This part carries the coils, electronics and mounting of a leakage current sensor. Datum: x from the ring's axis, y back from mid-depth, z up from the mounting face.

- **Cables:** 60 mm window, axis at z 60. Creepage to the coils 8 mm; no conducting loop round them.
- **Coils:** 99 mm across, 40.8 mm deep, with 4 mm foam at each end, squeezed to 2.6. A 7 mm wide lug, 48° above x, out to radius 54.5 at y -6 to -3.6, must keep them from turning.
- **Back cover:** 2 mm thick, flush at y 25. Its sleeve, 64.3 mm bore, reaches in to y 17. Five snap hooks, 3.3 mm wide, catch at y 5.8: three in the rim, at 131°, 236° and 336° counted up from x, and two in the top, at x 8 and x 38.
- **Module:** slides backward at z 121.2. Its claws grip edges 34.6 mm apart and 1.8 mm high, centred on x 8. Its six pins enter a board-mounted socket at y 0, z 124.4. A catch in its floor, 8 mm wide and centred on x 4.6, drops 0.7 mm at y -17.6 and must keep it from sliding off forward.
- **Mounting:** 35 mm rail with 1 mm lips, either way, one side held by a sprung latch; or M5 screws.
- **Load:** 100 N across the rail, 100 mm above it.
- **Surroundings:** closed switchboard; self-extinguishing.
- **Quantity:** 10,000 a year.

No conducting loop may surround the coils, so the housing is plastic: PC-ABS V0, tough and self-extinguishing. It is injection moulded and pulled along the ring's axis, with 0.6° draft and slides for foot and dock.

- **Bore:** an unbroken tube with a 2 mm wall runs the full 50 mm depth. The only joint is at the back. There the surface path is 2 mm over the tube's end plus 8 mm along the sleeve, 10 mm in all.
- **Coils:** six ribs centre them. The 2 mm front wall leaves 46 mm to the cover, so each foam gets (46 - 40.8) / 2 = 2.6 mm. An 8 mm fork holds the lug.
- **Foot:** two crossed recesses take the rail either way and locate it within 35.3 mm. Fixed hooks reach 1.5 mm behind one lip, against 100 N x 100 / 35.3 = about 280 N. A web and a gusset at right angles brace the ring both ways.
- **Screws:** three open slots, 6.4 mm wide, clear M5.
- **Top:** a dock holds the socket facing forward, so the pins enter as the module slides back.

CAD program (build123d, mm):

```python
"""Housing."""

from math import radians, tan
from build123d import *

DRAFT = 0.6
WALL = 2
PLAY = 0.2
AXIS_Z, RING_D, WINDOW_D, DEPTH, RIM_WALL, EDGE_R = 60, 110.4, 60, 50, 2.4, 1.8
RING_R, BACK = RING_D / 2, DEPTH / 2
ROOM_R, TUBE_R = RING_R - RIM_WALL, WINDOW_D / 2 + WALL
HOOK_ANGLES = (131, 236, 336)
GROOVE_W = 3.8
GROOVE_DEEP = 1.2
BRIDGE_Y, BRIDGE_L = 6, 7
SLIT_OFF, SLIT_Y, SLIT_L, SLIT_W = 10, 13, 5, 1
RIB_ANGLES, RIB_T = (112, 160, 210, 260, 315, 15), 1  # centre the coils
PLATE_X, PLATE = -42, (16.4, 9.4)  # frame of the direction mark
PEDESTAL_Y, PEDESTAL_X, PEDESTAL_Z, KNEE_Z = -10, 47.2, 121.2, 96
TAB_X, TAB_W, TAB_T, TAB_LIP = 8, 34.6, 1.8, 2.8
TOWER_X = 29
GROOVE_Z = 118
NOTCH_X = (4.6, 22.2)
TONGUE_Y, TONGUE = -17.6, (8, 12.5)  # catch in the module's floor
DOCK_Y, DOCK_W, DOCK_H = 0, 21.2, 10  # holds the link socket, enters the module's back and stops it
ROOF_HOOKS = ((TAB_X, PEDESTAL_Z + DOCK_H), (38, PEDESTAL_Z))  # the back cover also hooks into dock and pedestal
FOOT_X0, FOOT_X1, FOOT_Y, FOOT_H, UPRIGHT_X = -14, 67, -42, 6.9, 23.5
RAIL_X = 27
RAIL_Y = -6.5
RAIL_W = 35.3
RAIL_FLOOR = 4.3
RAIL_REACH = 1.5
MID_HOOK, HOOK_SLOT, PAD_RELIEF = 20, 1.1, 1  # the rail is located between a middle hook and the ends of a latch's guides
RAIL_HALF, WEDGE = RAIL_W / 2, tan(radians(10))  # hooks and latches bear on the lips with this slope
PAD_L = {-90: RAIL_Y - FOOT_Y, 0: FOOT_X1 - RAIL_X, 90: BACK - RAIL_Y, 180: RAIL_X - FOOT_X0}  # from the middle to each edge
RAIL_HOOKS = ((-90, -1), (90, 1), (180, -1), (0, 1))  # way and side of each fixed hook
WEB_Y, GUSSET_X, GUSSET_TOP = -3, 45, (-11, 30)
SCREW_SLOTS = ((-6.3, -35.3, -90), (59.3, -34, 0), (59.3, 19.5, 90))  # M5: x, y, way out
SLOT_W, SEAT_W, SEAT_Z = 6.4, 12.4, 3.4
LATCH_WAYS = (-90, 0)
LATCH_END = 46.5
LATCH_W = 18
KEEL_W = 13
CATCH_Z = 3
HOOD_END, CHANNEL_W, GUIDE_W = 42.5, 10.4, 21  # the guides leave the crossing rail room to move into its hooks
WING_W = 15.6
WING_T = 1.2
LEDGE_END = 27
SPRING_X = 19.5
SPRING_D = 3.2
SPRING_L = 10
POST_X = SPRING_X + SPRING_L
POST_L = 2
POST_Z = 1.8
CORE_R = 43.5
CORE_BUILD = 4
CORE_PLAY = 0.5
TROUGH_WALL = 1.5
WINDING_T = 0.55
WINDING_PLAY = 0.15
FILM_T = 0.3
SHIELD_T = 0.5
TEST_T = 0.4
TROUGH_W = CORE_BUILD + 2 * (CORE_PLAY + TROUGH_WALL)
WINDING_W = TROUGH_W + 2 * WINDING_T
CUP_W = WINDING_W + 2 * (FILM_T + WINDING_PLAY)
SHIELD_W = CUP_W + 2 * SHIELD_T + PLAY
LUG_ANGLE = 48
LUG_R = 54.5
LUG_W = 7
SHIELD_OUT = CORE_R + SHIELD_W / 2
WRAP_R = SHIELD_OUT + TEST_T
FORK_GAP, FORK_T, FORK_H = LUG_W + 1, 1.2, 4
MODULE_W = 44
LINK_Z = 3.2
LINK_PITCH = 2.54
SOCKET_H = 8.5
POLES = 6
ON = (Align.CENTER, Align.CENTER, Align.MIN)
BACK_FACE = Plane.XZ.offset(-BACK)
RING = Pos(0, 0, AXIS_Z) * Rot(-90, 0, 0)  # z runs back along the ring's axis
ON_FOOT = {way: Location((RAIL_X, RAIL_Y, 0), (0, 0, way)) for way in PAD_L}


def block(x0, x1, y0, y1, z0, z1, mode=Mode.ADD):
    """A box between its faces, at each of the current locations."""
    with Locations(((x0 + x1) / 2, (y0 + y1) / 2, (z0 + z1) / 2)):
        return Box(abs(x1 - x0), abs(y1 - y0), abs(z1 - z0), mode=mode)


def lean(length):
    return length * tan(radians(DRAFT))


def drafted(plane, u, v, depth, taper=DRAFT):
    """A prism on that plane, between u and v at its root, that narrows by the taper."""
    with BuildPart() as prism:
        with BuildSketch(plane):
            with Locations((sum(u) / 2, sum(v) / 2)):
                Rectangle(abs(u[1] - u[0]), abs(v[1] - v[0]))
        extrude(amount=abs(depth), dir=plane.z_dir * depth, taper=taper)
    return prism.part


def on_rim(angle):
    """The place on the back of the rim at that angle: x points outward, y back."""
    return Pos(0, BACK, AXIS_Z) * Rot(0, -angle, 0) * Pos(RING_R, 0, 0)


ROOF_PLACES = [Pos(x, BACK, z) * Rot(0, -90, 0) for x, z in ROOF_HOOKS]
HOOK_PLACES = [*map(on_rim, HOOK_ANGLES), *ROOF_PLACES]


def pedestal_outline(inset=0):
    left, right = TAB_X - TAB_W / 2 + TAB_LIP, TAB_X + TAB_W / 2 - TAB_LIP
    with BuildSketch() as outline:
        Polygon((left, KNEE_Z - 12), (PEDESTAL_X - 8, KNEE_Z - 12), (PEDESTAL_X, KNEE_Z), (PEDESTAL_X, PEDESTAL_Z), (TOWER_X, PEDESTAL_Z),
                (TOWER_X, GROOVE_Z), (right, GROOVE_Z), (right, PEDESTAL_Z), (left, PEDESTAL_Z), align=None)
        if inset:
            offset(amount=-inset, kind=Kind.INTERSECTION)
    return outline.sketch


def ring_room_outline(inset=0):
    with BuildSketch() as outline:
        with Locations((0, AXIS_Z)):
            Circle(ROOM_R - inset)
        with Locations((0, FOOT_H + inset)):
            Rectangle(UPRIGHT_X - WALL - inset, 12, align=Align.MIN)
    return outline.sketch


def housing_room():
    """The hollow of ring, pedestal and dock, open to the back, with the grooves for the cover's hooks."""
    dock, socket = DOCK_W / 2 - WALL, POLES * LINK_PITCH / 2 + 0.1
    with BuildPart() as room:
        with BuildSketch(BACK_FACE):
            add(ring_room_outline())
        extrude(amount=DEPTH - WALL, taper=DRAFT)
        with BuildSketch(BACK_FACE):
            add(pedestal_outline(WALL))
        extrude(amount=BACK - PEDESTAL_Y - WALL, taper=DRAFT)
        with Locations((TAB_X, 0, PEDESTAL_Z)):  # the link board stands against a step, its socket in a window
            add(drafted(BACK_FACE, (-dock, dock), (0, DOCK_H - WALL), BACK - DOCK_Y - WALL))
            add(drafted(BACK_FACE, (-dock, dock), (-2 * WALL, WALL), BACK - DOCK_Y - SOCKET_H))
            add(drafted(Plane.XZ.offset(-DOCK_Y), (-socket, socket), (LINK_Z - 1.35, LINK_Z + 1.35), -WALL - 1, -DRAFT))
        with Locations(*HOOK_PLACES):
            add(drafted(Plane.XZ, (-4, 0.1 - GROOVE_DEEP), (-GROOVE_W / 2, GROOVE_W / 2), BACK - BRIDGE_Y + 4))
        with Locations(*map(on_rim, HOOK_ANGLES)):
            add(drafted(Plane.XZ, (-4, 0.3), (-GROOVE_W / 2 - 0.1, GROOVE_W / 2 + 0.1), BACK - BRIDGE_Y - BRIDGE_L))
    return room.part


def rim_slits():
    """The slits beside the upper hook; one runs in from above, one from the left."""
    upper, lower = (on_rim(HOOK_ANGLES[0] + s * SLIT_OFF).position for s in (-1, 1))
    return [drafted(Plane((at.X, SLIT_Y, at.Z), x_dir=(0, 1, 0), z_dir=way).offset(-1), (-SLIT_L / 2, SLIT_L / 2), (-SLIT_W / 2, SLIT_W / 2), 5)
            for at, way in ((upper, (0, 0, -1)), (lower, (1, 0, 0)))]


def screw_seat(x, y, way):
    """An open slot for a panel screw, with the recess for its head."""
    with BuildPart() as seat:
        for width, z0, z1 in ((SLOT_W, -1, SEAT_Z), (SEAT_W, SEAT_Z, FOOT_H + 1)):
            with BuildSketch(Location((x, y, 0), (0, 0, way)) * Location((0, 0, z0), (0, DRAFT, 0))):
                Circle(width / 2)
                Polygon((0, -width / 2), (10, -width / 2 - lean(12)), (10, width / 2 + lean(12)), (0, width / 2), align=None)
            extrude(amount=z1 - z0 + 0.1)
    return seat.part


def rail_hook(way, side, span):
    return ON_FOOT[way] * drafted(Plane.XY.offset(RAIL_FLOOR + 0.5), span, (side * (RAIL_HALF - RAIL_REACH), side * (RAIL_HALF + 2.5)), -RAIL_FLOOR - 0.5)


def lip_slot(way, side):
    """The slot for the rail's lip over a corner hook, and on over the middle hook that faces a latch; its mouth opens so that the lip can tilt in."""
    start, mouth = -MID_HOOK / 2 if way in LATCH_WAYS else RAIL_HALF + PAD_RELIEF, RAIL_REACH + 0.1
    root, tip, top, low = side * RAIL_HALF, side * (RAIL_HALF - mouth), RAIL_FLOOR + 0.05, RAIL_FLOOR - HOOK_SLOT
    with BuildPart() as slot:
        with BuildSketch(Plane.YZ.offset(start - 0.1)):
            Polygon((root, top), (tip, top), (tip, low - mouth * WEDGE), (root, low), align=None)
        extrude(amount=PAD_L[way] - start + 0.1, dir=(1, 0, 0), taper=-DRAFT)
    return ON_FOOT[way] * slot.part


def latch_guide(way, side):
    """One wall of a latch's guide; its inner end leads the rail's lip in."""
    with BuildPart() as guide:
        add(drafted(Plane.XY.offset(RAIL_FLOOR + 0.5), (RAIL_HALF - 1, PAD_L[way] + 0.1), (side * (KEEL_W / 2 + PLAY), side * GUIDE_W / 2), -RAIL_FLOOR - 0.5))
        split(bisect_by=Plane((RAIL_HALF, 0, RAIL_FLOOR), z_dir=(1, 0, WEDGE)))
    return ON_FOOT[way] * guide.part


def foot():
    track, head, facing = WING_W / 2 + 0.15, LATCH_W / 2 + PLAY, [(way, s) for way, s in RAIL_HOOKS if way in LATCH_WAYS]
    with BuildPart() as part:
        block(FOOT_X0, FOOT_X1, FOOT_Y, BACK, 0, FOOT_H + 1)
        for way, s in facing:  # two crossed recesses for the rail
            add(ON_FOOT[way] * drafted(Plane.XY, (-LATCH_END, LATCH_END), (s * (RAIL_HALF + PLAY), -s * (RAIL_HALF + PAD_RELIEF)), RAIL_FLOOR), mode=Mode.SUBTRACT)
        add([rail_hook(way, s, (RAIL_HALF + PAD_RELIEF + 0.1, PAD_L[way] + 0.1)) for way, s in RAIL_HOOKS])
        add([rail_hook(way, s, (-MID_HOOK / 2, MID_HOOK / 2)) for way, s in facing])
        add([latch_guide(way, s) for way in LATCH_WAYS for s in (-1, 1)])
        block(FOOT_X0, FOOT_X1, FOOT_Y, BACK, 0, FOOT_H + 1, Mode.INTERSECT)
        add([lip_slot(*hook) for hook in RAIL_HOOKS], mode=Mode.SUBTRACT)
        for way in LATCH_WAYS:  # hood, track, room for the head, and post of each latch
            with Locations(ON_FOOT[way]):
                add(drafted(Plane.YZ.offset(PAD_L[way]), (-LATCH_W / 2, LATCH_W / 2), (CATCH_Z, FOOT_H + 1), HOOD_END - PAD_L[way]))
                add(drafted(Plane.YZ.offset(RAIL_HALF), (-track, track), (CATCH_Z - WING_T - 0.03, CATCH_Z + 0.1), LEDGE_END - RAIL_HALF, -DRAFT), mode=Mode.SUBTRACT)
                add(drafted(Plane.YZ.offset(LEDGE_END), (-head, head), (-1, CATCH_Z + PLAY + 0.03), LATCH_END - LEDGE_END, -DRAFT), mode=Mode.SUBTRACT)
                add(drafted(Plane.YZ.offset(HOOD_END), (-CHANNEL_W / 2, CHANNEL_W / 2), (0, CATCH_Z + 1), PAD_L[way] - HOOD_END), mode=Mode.SUBTRACT)
                block(POST_X, POST_X + POST_L, -3, 3, CATCH_Z + PLAY, RAIL_FLOOR)
                block(POST_X, POST_X + POST_L, -SPRING_D / 2, SPRING_D / 2, POST_Z, RAIL_FLOOR)
        with BuildSketch(Plane.YZ.offset(RAIL_X)):  # the top falls away from the web by the draft
            Polygon((WEB_Y, FOOT_H), (WEB_Y - 60, FOOT_H - lean(60)), (WEB_Y, FOOT_H + 20), (WEB_Y + 60, FOOT_H - lean(60)), align=None)
        extrude(amount=LATCH_END, both=True, mode=Mode.SUBTRACT)
        with Locations((RAIL_X, RAIL_Y, 0)):  # pockets in the corner pads
            near, far, front, rear = RAIL_HALF + 1.8, RAIL_HALF + PAD_RELIEF + 1.6, WALL - PAD_L[-90], PAD_L[90] - WALL
            for u, v in (((-near, -near - 6), (-far, front)), ((far, far + 4.2), (-far, front)), ((far, far + 4.2), (near, rear)), ((-near, WALL - PAD_L[180]), (near, rear))):
                add(drafted(Plane.XY, u, v, RAIL_FLOOR), mode=Mode.SUBTRACT)
        with Locations((-10.8, -27.7, 0), (-1, -27.7, 0)):
            Cone(1.2, 1.1, RAIL_FLOOR, align=ON, mode=Mode.SUBTRACT)
        add([screw_seat(*slot) for slot in SCREW_SLOTS], mode=Mode.SUBTRACT)
        for width in (SEAT_W, SLOT_W):
            fillet(part.edges().sort_by_distance((SCREW_SLOTS[0][0] + width / 2, FOOT_Y, SEAT_Z + (width - 9) / 2))[0], 3)
    return part.part


def in_ring(y, angle=LUG_ANGLE):
    return RING * Location((0, 0, y), (0, 0, -angle))


rib_r = WRAP_R + 0.1
with BuildPart() as housing:
    # ring on its upright
    with BuildSketch(BACK_FACE):
        with Locations((0, AXIS_Z)):
            Circle(RING_R)
    extrude(amount=DEPTH, taper=DRAFT)
    fillet(housing.edges().sort_by(Axis.Y)[0], EDGE_R)
    with BuildSketch(BACK_FACE):
        with Locations((FOOT_X0, RAIL_FLOOR + 0.3)):
            Rectangle(UPRIGHT_X - FOOT_X0 + lean(DEPTH), 12, align=Align.MIN)
    extrude(amount=DEPTH, taper=DRAFT)
    add(foot())
    # web across the foot, and the gusset in front of it
    with BuildSketch(Plane.XZ.offset(-WEB_Y)):
        Polygon((UPRIGHT_X - 1, FOOT_H - 1), (FOOT_X1, FOOT_H - 1), (GUSSET_X, 33.5), (UPRIGHT_X - 1, 20), align=None)
    extrude(amount=-WALL)
    with BuildPart():
        with BuildSketch(Plane.XZ.offset(-WEB_Y)):
            with Locations((GUSSET_X, FOOT_H - 1)):
                Rectangle(WALL + 0.4, GUSSET_TOP[1] - FOOT_H + 1, align=(Align.CENTER, Align.MIN))
        extrude(amount=WEB_Y - FOOT_Y, taper=DRAFT)
        with BuildSketch(Plane.YZ.offset(GUSSET_X)):
            Polygon((FOOT_Y, FOOT_H - 1), GUSSET_TOP, (FOOT_Y, GUSSET_TOP[1]), align=None)
        extrude(amount=WALL, both=True, mode=Mode.SUBTRACT)
    # behind the web the draft runs the other way
    with BuildSketch(Plane.XZ.offset(-WEB_Y - WALL)):
        with Locations((0, AXIS_Z)):
            Circle(RING_R + 0.3)
        with Locations((UPRIGHT_X - 3, FOOT_H - 1)):
            Rectangle(GUSSET_X - UPRIGHT_X + 6, 30, align=Align.MIN, mode=Mode.INTERSECT)
            Rectangle(3.8, 8, align=Align.MIN)
    extrude(amount=BACK - WEB_Y - WALL, dir=(0, 1, 0), taper=DRAFT)
    # a wall behind the gusset ties the ring to the rear screw
    add(drafted(Plane.XZ.offset(-WEB_Y - WALL), (GUSSET_X - WALL / 2 - PLAY, GUSSET_X + WALL / 2 + PLAY), (FOOT_H - 1, GUSSET_TOP[1] + 1), WEB_Y + WALL - BACK))
    # pedestal with its tab and dock
    with BuildSketch(BACK_FACE):
        add(pedestal_outline())
    extrude(amount=BACK - PEDESTAL_Y, taper=DRAFT)
    with BuildPart():
        add(drafted(BACK_FACE, (TAB_X - TAB_W / 2, TAB_X + TAB_W / 2), (PEDESTAL_Z - TAB_T, PEDESTAL_Z + 1), BACK + MODULE_W / 2))
        split(bisect_by=Plane.XY.offset(PEDESTAL_Z), keep=Keep.BOTTOM)
    add(drafted(Plane.XY.offset(PEDESTAL_Z), (TAB_X - DOCK_W / 2, TAB_X + DOCK_W / 2), (DOCK_Y, BACK + 1), DOCK_H))
    split(bisect_by=BACK_FACE)
    add(housing_room(), mode=Mode.SUBTRACT)
    # tube round the window
    with Locations(RING):
        Cone(TUBE_R + lean(DEPTH) + 0.1, TUBE_R, DEPTH)
        Cone(WINDOW_D / 2 + lean(DEPTH) + 0.05, WINDOW_D / 2, DEPTH, mode=Mode.SUBTRACT)
    fillet(housing.edges(Select.LAST).filter_by(GeomType.CIRCLE).sort_by(Axis.Y)[0], 1.2)
    # ribs round the coils
    with BuildSketch(Plane(RING).offset(WALL - BACK)):
        for angle in RIB_ANGLES:
            with Locations(Rot(0, 0, -angle) * Pos(rib_r, 0)):
                Rectangle(ROOM_R + 1 - rib_r, RIB_T + 2 * lean(DEPTH), align=(Align.MIN, Align.CENTER))
    extrude(amount=DEPTH - 2 * WALL, taper=DRAFT)
    # a fork takes the front coil's lug, so that the coils can't turn and pull on their harness
    for s in (-1, 1):
        add(drafted(Plane(in_ring(PEDESTAL_Y + WALL)), (ROOM_R - PLAY, LUG_R + 1), (s * FORK_GAP / 2, s * (FORK_GAP / 2 + FORK_T)), FORK_H))
    # windows for the cover's upper hooks and for the module's catch
    with Locations(*ROOF_PLACES):
        block(-WALL, 1, BRIDGE_Y - BACK - 4, BRIDGE_Y - BACK, -GROOVE_W / 2, GROOVE_W / 2, Mode.SUBTRACT)
    with Locations((NOTCH_X[0], TONGUE_Y - PLAY + 2, PEDESTAL_Z)):
        Box(TONGUE[0] + 1, 4, 6, mode=Mode.SUBTRACT)
    # grooves up to the hooks' bridges, and two slits beside the upper one
    with Locations(*map(on_rim, HOOK_ANGLES)):
        add(drafted(Plane.XZ.offset(DEPTH), (-GROOVE_DEEP - lean(DEPTH), 1), (-GROOVE_W / 2 - 0.1, GROOVE_W / 2 + 0.1), -BACK - BRIDGE_Y), mode=Mode.SUBTRACT)
    add(rim_slits(), mode=Mode.SUBTRACT)
    with BuildSketch(Plane.XZ.offset(BACK)):
        with Locations((PLATE_X, AXIS_Z)):
            RectangleRounded(*PLATE, 1.6)
            RectangleRounded(PLATE[0] - 1.6, PLATE[1] - 1.6, 0.8, mode=Mode.SUBTRACT)
    extrude(amount=0.3)

result = housing.part
```
